Right-hand landing leg of a 1.7 kg camera drone; 30,000 a year. The buyer pushes it in sideways by hand, and must be able to take it off again.

Datum: x outward from the centreline, y rearward, z up from the floor.
- Socket: open from x 32 inward, between faces at z 108.4 and 115. End stop at x 4.65. Guide walls from x 15 to 30, inner faces at y 8.8 and 51.2; their inner ends are free to catch on, with finger room beside them.
- A key, 1.3 mm wide and 3.5 mm high, stands on the socket's floor at y 36.9. The left leg must not fit here.
- The body's flank rises above the socket's mouth and leans out, from x 34 at z 115 to x 36 at z 121.
- Ground contact: at least 100 mm out, at two places at least 100 mm apart lengthwise, on rubber pads of 30 x 7 x 6 mm.
- Keep clear for the camera: x below 35, ahead of y 0; below z 95, ahead of y 20, as it swings back to look down.
- Load: 50 N upward at either contact.
- Grass, dust, dry weather.

50 N at the end of a long arm asks for stiffness at low weight: nylon with 30% glass, moulded as channels open downward, with 1.8 mm walls. Two arches join a skid to a bar beside the body. The front one sweeps forward to spread the stance, which twists it, so zigzag braces cross its channel.

The worst case is 50 N on the front pad. Lying ahead of both arches, it puts about 85 N on the front one: 85 x 61 mm on a section modulus near 120 mm³ gives some 43 MPa in bending, tolerable for this nylon.

The 6.4 mm thick tongue fills the socket with 0.2 mm to spare. Grooves core it out, and only the one at y 36.9 is open at the tip, so the other leg stops at the key. Beside it, two prongs 2.2 mm thick carry 1 mm barbs that snap behind the guides. Over 19 mm they bend by 0.8 mm, some 0.7% strain; thumb and finger pinch them to release.

The pads sit in the skid's groove and stand 1.5 mm proud.

The part in CadQuery (millimetres):

```python
"""Right leg. Drawn as the left one and then mirrored, so it lies at negative x: outward is -x here."""

import math
import cadquery as cq

DRAFT, SHUT_OFF = 1, 3  # the sides of the groove open at the tip, where the mould's halves shut on each other, lean more
ROOT_R, CORNER_R = 0.5, 0.75  # inside corners: at the roots of the braces, and between walls
ARCH = ((50, 108.6, 120.6, 16, 11.5, 46.5, 8), (60, 107, 119.5, 13, 9, 46, 6.5), (70, 101.5, 115, 9.5, 7.8, 45.5, 5.5),
        (82, 91, 106, 4, 7.5, 45, 5.5), (92, 76, 93, -2, 7.7, 44.5, 5.5), (100, 56, 79, -8, 8, 44, 5.5), (106, 28, 63.5, -13.5, 8.5, 43.5, 6),
        (109, 1.5, 53, -16.5, 8.5, 43.5, 6), (113, -20, 37.5, -21, 8, 43, 6), (117, -38, 18.5, -25, 7.5, 42.5, 6), (121, -54, -5, -28.5, 7, 42.5, 6))
LEG_WALL, LEG_RIB = 1.8, 2
RIM_LAND = (-0.6, 0.9, 1, 1, 0.45)  # from the fourth row down to the skid
LEG_Y, LEG_TOE = 30, 3.3
LEG_BAR_X, LEG_BAR_W, LEG_BAR_L, LEG_BAR_H = 47.5, 21, 52, 12.7
BAR_BRACES = (((38, 16), (57, 5.5)), ((38, 24), (57, 22.5)), ((38, 39.5), (57, 40.5)), ((38, 45), (57, 51.5)))
ARCH_BRACES = ((58, 22), (67, 3), (77, 13), (86, -5))
SKID = ((110, -121), (121.5, -116.5), (123, -70), (123, 45), (121, 85), (109.5, 98), (109.5, -70))
SKID_Z, SKID_H = 1.5, 6.5
PAD_T = 6
TONGUE_Z, TONGUE_T, TONGUE_W, TONGUE_TIP = ARCH[0][1], 6.4, 31, 5  # slide lock
TONGUE_ROOT, TONGUE_GROOVES, GROOVE_STEP, TONGUE_GROOVE_W = LEG_BAR_X - LEG_BAR_W / 2 + 3, 6, 4.6, 2
KEY_Y = LEG_Y + 1.5 * GROOVE_STEP
PRONG_Y, PRONG_W, PRONG_TIP, BARB_X, BARB = 21, 2.2, 9, 15, 1


def ease(rows, count, inset=0):
    """Rows at even steps, on curves that pass through the given ones and never overshoot them."""
    steps = [math.hypot(b[0] - a[0], (b[-3] - a[-3]) / 2) for a, b in zip(rows, rows[1:])]
    rates = [[(v - u) / h for u, v in zip(a, b)] for a, b, h in zip(rows, rows[1:], steps)]
    slopes = [rates[0], *([2 * p * q / (p + q) if p * q > 0 else 0 for p, q in zip(a, b)] for a, b in zip(rates, rates[1:])), rates[-1]]
    out = []
    for i in range(count):
        s, k = inset + i * (sum(steps) - 2 * inset) / (count - 1), 0
        while k < len(steps) - 1 and s > steps[k]:
            s, k = s - steps[k], k + 1
        t, h = s / steps[k], steps[k]
        out.append([(1 + 2 * t) * (1 - t) ** 2 * a + t * (1 - t) ** 2 * h * p + t * t * (3 - 2 * t) * b + t * t * (t - 1) * h * q
                    for a, b, p, q in zip(rows[k], rows[k + 1], slopes[k], slopes[k + 1])])
    return out


def pole_spline(poles):
    """The even cubic B-spline with these poles, drawn through the points at its knots."""
    def near_end(a, b, c):
        return (a * 3 + b * 7 + c * 2) * (1 / 12)

    inner = [(a + b * 4 + c) * (1 / 6) for a, b, c in zip(poles[2:-4], poles[3:-3], poles[4:-2])]
    points = [poles[0], near_end(*poles[1:4]), *inner, near_end(*poles[-2:-5:-1]), poles[-1]]
    tangents = [(poles[1] - poles[0]) * 3, (poles[-1] - poles[-2]) * 3]
    return cq.Edge.makeSpline(points, tangents=tangents, parameters=[float(k) for k in range(len(points))], scale=False)


def arch_section(x, foot, foot0, foot1, top0, top1, top, crown, corner, below):
    """Two leaning flanks, two round corners and a crowned top; the flanks run on below the foot."""
    peak, sides = cq.Vector(x, (top0 + top1) / 2, top + crown / 3), []
    for y, y_top in ((foot0, top0), (foot1, top1)):
        start, knee = cq.Vector(x, y, foot), cq.Vector(x, y_top, top - crown)
        up, over = knee - start, peak - knee
        before = knee - up * min(corner / up.Length, 0.75)
        sides.append([start - up * (below / up.z), start, (start + before) * 0.5, before, knee, knee + over * min(corner / over.Length, 0.6)])
    poles = [*sides[0], peak, *sides[1][::-1]]
    return cq.Wire.assembleEdges([pole_spline(poles), cq.Edge.makeLine(poles[-1], poles[0])])


def hump(rows, wall=0, count=16):
    """A smooth body along X through rows (x, foot, foot0, foot1, top0, top1, top, crown, corner); with a wall, the room inside it."""
    rows, sections = ease(rows, count, wall), []
    for k, (x, foot, foot0, foot1, top0, top1, top, crown, corner) in enumerate(rows):
        a, b = rows[max(k - 1, 0)], rows[min(k + 1, count - 1)]
        slope = [(v - u) / (b[0] - a[0]) for u, v in zip(a, b)]
        high, drop = top - crown - foot, wall * math.hypot(1, slope[6])
        lean0, lean1 = (top0 - foot0) / high, (top1 - foot1) / high
        foot0 += wall * math.hypot(1, lean0, (slope[2] + slope[4]) / 2)
        foot1 -= wall * math.hypot(1, lean1, (slope[3] + slope[5]) / 2)
        sections.append(arch_section(x, foot, foot0, foot1, foot0 + lean0 * (high - drop), foot1 + lean1 * (high - drop), top - drop, crown, max(corner - 0.8 * wall, 1), 2 + wall))
    return cq.Solid.makeLoft(sections)


def rib(a, b, thick, z0, z1, draft=0.6):
    """A straight rib between two spots of the plan, so thick at z0, which thins toward z1."""
    a, b = cq.Vector(*a, z0), cq.Vector(*b, z0)
    run = b - a
    return cq.Workplane(cq.Plane(a + run * 0.5, run, (0, 0, 1))).rect(run.Length, thick).extrude(z1 - z0, taper=draft).val()


def corners(part, chosen, hollow=True):
    """The chosen sharp edges where two faces meet in an inside corner, or else in an outside one."""
    found = []
    for edge in filter(chosen, part.Edges()):
        faces = edge.ancestors(part, "Face").Faces()
        if len(faces) != 2:
            continue
        spot = edge.positionAt(0.5)
        a, b = (face.normalAt(spot) for face in faces)
        if a.cross(b).Length > 0.5 and part.isInside(spot + (a - b) * 0.05) == hollow:
            found.append(edge)
    return found


def drafted(outline, r, chosen, height, taper):
    """A level outline, its chosen corners rounded, drawn up with a draft."""
    face = cq.Face.makeFromWires(outline)
    face = face.fillet2D(r, [v for v in face.Vertices() if chosen(v)])
    return cq.Workplane(obj=cq.Solid.extrudeLinear(face, cq.Vector(0, 0, height), taper))


def bar(w, l, r, x, height):
    """A block with round corners and leaning sides, across the tops of the arches."""
    outline = cq.Sketch().rect(w, l).vertices().fillet(r)
    return cq.Workplane("XY", origin=(x, LEG_Y, TONGUE_Z - 1.7)).placeSketch(outline).extrude(height, taper=5)


TOE_AXIS = (TONGUE_ROOT, LEG_Y, 0), (TONGUE_ROOT, LEG_Y, 1)


def arches(wall=0):
    out = []
    for k in (3, 5):
        rows = [(r[0], r[1] - 0.25 * (r[2] - r[1]), r[k] - 1.04 * r[k + 1], r[k] + 1.04 * r[k + 1], r[k] - 0.7 * r[k + 1], r[k] + 0.7 * r[k + 1], r[2], 0.12 * (r[2] - r[1]), 0.4 * (r[2] - r[1]) + 1) for r in ARCH]
        out.append(hump(rows, wall, count=24))
    return out


def tongue():
    """The tongue between two springy prongs, which a thumb and finger pinch to free the leg."""
    half = [(TONGUE_ROOT, PRONG_Y), (BARB_X, PRONG_Y), (BARB_X, PRONG_Y + BARB), (BARB_X - 1.5, PRONG_Y + BARB), (PRONG_TIP, PRONG_Y - 0.6), (PRONG_TIP, PRONG_Y - PRONG_W),
            (TONGUE_ROOT - 6, PRONG_Y - PRONG_W), (TONGUE_ROOT - 6, TONGUE_W / 2), (TONGUE_TIP + 3, TONGUE_W / 2), (TONGUE_TIP, TONGUE_W / 2 - 2)]
    points = half + [(x, -y) for x, y in reversed(half)]
    outline = cq.Wire.makePolygon([cq.Vector(x, LEG_Y + y, TONGUE_Z - 0.5) for x, y in points], close=True)
    return drafted(outline, 1.5, lambda v: abs(v.X - (TONGUE_ROOT - 6)) < 0.001, TONGUE_T + 0.5, 0.6)


def leg_outside():
    outline = cq.Wire.makePolygon([cq.Vector(x, y, SKID_Z - 0.5) for x, y in SKID], close=True)
    skid = drafted(outline, 2.2, lambda v: abs(v.Y) > 80, SKID_H + 0.5, 3).faces(">Z").edges().fillet(1.2)
    top = bar(LEG_BAR_W + 0.2, LEG_BAR_L + 0.2, 3.6, LEG_BAR_X, LEG_BAR_H + 1.7).faces(">Z").edges().fillet(2)
    leg = skid.union(cq.Workplane().newObject([top.val(), *arches()]))
    feet = corners(leg.val(), lambda e: SKID_Z < e.positionAt(0.5).z < SKID_Z + SKID_H + 1)
    leg = leg.newObject(feet).fillet(CORNER_R)

    whole = leg.rotate(*TOE_AXIS, LEG_TOE).union(tongue())
    roots = corners(whole.val(), lambda e: e.positionAt(0.5).z > TONGUE_Z and abs(e.positionAt(0.5).x - TONGUE_ROOT) < 5)
    return whole.newObject(roots).fillet(CORNER_R)


def rim_land():
    """What blunts the rear rim of the front arch, whose sweep would leave a feather edge there."""
    rows = [(*row, land) for row, land in zip(ARCH[3:], RIM_LAND)]
    end = rows[-1][0] + rows[-1][-1]
    side = (
        cq.Workplane("XZ")
        .spline([*((x + wide, z) for x, z, *_, wide in rows[:-1]), (end, SKID_Z), (end + 0.1, 0)])
        .lineTo(rows[0][0] - 5, 0)
        .lineTo(rows[0][0] - 5, rows[0][1])
        .close()
        .extrude(LEG_Y, both=True)
    )
    edge = [(middle + 0.965 * half - wide, z) for _, z, _, middle, half, *_, wide in rows]
    front = (
        cq.Workplane("YZ")
        .spline(edge)
        .lineTo(LEG_Y - 8, SKID_Z)
        .lineTo(edge[0][0] + 3, edge[0][1])
        .close()
        .extrude(200)
    )
    return side.intersect(front)


def leg_channels():
    """The channels of arches, bar and skid."""
    # braces lead the arches' walls across the bar, and zigzag in the front arch against its twist
    across, zigzag = ([rib(a, b, LEG_RIB, TONGUE_Z + LEG_BAR_H, 82) for a, b in runs] for runs in (BAR_BRACES, zip(ARCH_BRACES, ARCH_BRACES[1:])))
    front, rear = arches(LEG_WALL)
    cells = [rear]
    for cell in front.cut(*zigzag).Solids():
        if cell.Volume() > 1:
            roots = corners(cell, lambda e: e.Length() > 20 and ARCH_BRACES[0][0] < e.positionAt(0.5).x < ARCH_BRACES[-1][0] and e.BoundingBox().zlen > 9, False)
            cells.append(cell.fillet(ROOT_R, roots))
    channels = cq.Compound.makeCompound(cells).cut(*across).Solids()

    pocket = bar(LEG_BAR_W - 2 * LEG_WALL - 0.9, LEG_BAR_L - 2 * LEG_WALL + 0.1, 1.8, LEG_BAR_X + 0.5, LEG_BAR_H - LEG_WALL + 1.7).val()
    for cell in pocket.cut(*across, *zigzag).Solids():
        channels.append(cell.fillet(ROOT_R, corners(cell, lambda e: e.positionAt(0.5).z > TONGUE_Z, False)))

    outline = cq.Wire.makePolygon([cq.Vector(x, y, SKID_Z - 1) for x, y in SKID], close=True).offset2D(-LEG_WALL, "intersection")[0]
    groove = drafted(outline, 1.2, lambda v: abs(v.Y) > 80, PAD_T - SKID_Z + 1, 2)
    channels.append(groove.faces(">Z").edges().fillet(CORNER_R).val())
    return cq.Workplane().newObject(channels)


def below_rims():
    """The space below the rims of the channels."""
    rim = [r[:2] for r in ARCH if SKID_Z <= r[1]]
    below = (
        cq.Workplane("XZ")
        .spline(rim, tangents=[cq.Vector(1, 0), cq.Vector(1, -9).normalized()], scale=False)
        .lineTo(200, SKID_Z)
        .lineTo(200, -80)
        .lineTo(-80, -80)
        .lineTo(-80, TONGUE_Z)
        .close()
        .extrude(220, both=True)
    )
    return below.add(rim_land())


def tongue_grooves():
    # grooves core out the tongue; one is open at the tip for the socket's key
    floor = TONGUE_Z + TONGUE_T - LEG_WALL
    grooves = []
    for k in range(TONGUE_GROOVES):
        y = LEG_Y + (k - (TONGUE_GROOVES - 1) / 2) * GROOVE_STEP
        start, lean = (TONGUE_TIP - 2, SHUT_OFF) if math.isclose(y, KEY_Y) else (TONGUE_TIP + 2.5, DRAFT)
        length, spread = TONGUE_ROOT - 3.5 - start, 2 * TONGUE_T * math.tan(math.radians(lean))
        groove = (
            cq.Workplane("XY", origin=(start + length / 2, y, floor - TONGUE_T))
            .slot2D(length + spread, TONGUE_GROOVE_W + spread)
            .extrude(TONGUE_T, taper=lean)
            .faces(">Z")
            .edges()
            .fillet(CORNER_R)
        )
        grooves.append(groove.val())
    return cq.Workplane().newObject(grooves)


def make_leg_left():
    return (
        leg_outside()
        .cut(below_rims().rotate(*TOE_AXIS, LEG_TOE))
        .cut(leg_channels().rotate(*TOE_AXIS, LEG_TOE))
        .cut(tongue_grooves())
    )


result = make_leg_left().mirror("YZ")
```
